Grid power enters our outdoor inverter through a plastic base screwed up against the flat underside of the metal housing. Design the seal between them. It must keep out water jets (IP66) from -30 to 60 °C, near the sea, for as long as the inverter hangs there.

The base is 187 × 139 mm at the top and its plate is 4 mm thick. Its top face has a closed groove, 4.6 mm wide and 1.6 mm deep. From the base's centre, the groove's middle line is a rectangle of 178 × 130 mm with 4 mm corners. Six M5 screws pull the base up until plastic meets metal, so the groove alone sets the gap. The plate must not bow between the screws. One seal per inverter, 20,000 inverters a year.

Because the base bottoms on the metal, the groove's depth fixes the squeeze and the screws cannot crush the seal. Rubber 2 mm thick in a 1.6 mm groove is squeezed by 0.4 / 2 = 20%.

Rubber changes shape but hardly its volume, so it needs room to spread. At 3 mm wide its section is 3 × 2 = 6 mm². Pressed to 1.6 mm it becomes about 6 / 1.6 = 3.75 mm wide, which still fits the 4.6 mm groove. A strip as wide as the groove would have nowhere to go and would hold the base off the housing.

EPDM stands weather, salt and this range of temperature. A soft grade, 40 Shore A, keeps the force on the 4 mm plate low.

The gasket is cut as one closed frame, 181 × 133 mm outside, with a steel-rule die. It has no joint that could leak, and a flat section needs no mould.

The model, in CadQuery:

```python
"""AC base gasket."""

import cadquery as cq

PLASTIC = 2.5
GROOVE_W = 4.6
GASKET_W = 3
BAND_GAP = 1.5
AC_BOX_W = 193
AC_BOX_D = 145
AC_BASE_W = AC_BOX_W - 2 * (PLASTIC + BAND_GAP)
AC_BASE_D = AC_BOX_D - 2 * (PLASTIC + BAND_GAP)
BASE_GROOVE_INSET = 1.2
BASE_GROOVE_R = 4
BASE_GASKET_T = 2


def rounded_plate(width, height, radius, thickness):
    """A plate with rounded corners, standing on XY."""
    return (
        cq.Workplane("XY")
        .rect(width, height)
        .extrude(thickness)
        .edges("|Z")
        .fillet(radius)
    )


def ring(width, height, radius, wall, thickness):
    """A rounded frame by its outer sizes."""
    outer = rounded_plate(width, height, radius, thickness)
    inner = rounded_plate(width - 2 * wall, height - 2 * wall, max(radius - wall, 1), thickness)
    return outer.cut(inner)


def track(path, width, thickness):
    """A rounded frame about its middle line: a gasket or its groove."""
    return ring(path[0] + width, path[1] + width, path[2] + width / 2, width, thickness)


def base_seal(width, depth):
    """The middle line of the gasket between a base and the housing."""
    inset = BASE_GROOVE_INSET + GROOVE_W / 2
    return width - 2 * inset, depth - 2 * inset, BASE_GROOVE_R


AC_SEAL = base_seal(AC_BASE_W, AC_BASE_D)

result = track(AC_SEAL, GASKET_W, BASE_GASKET_T)
```
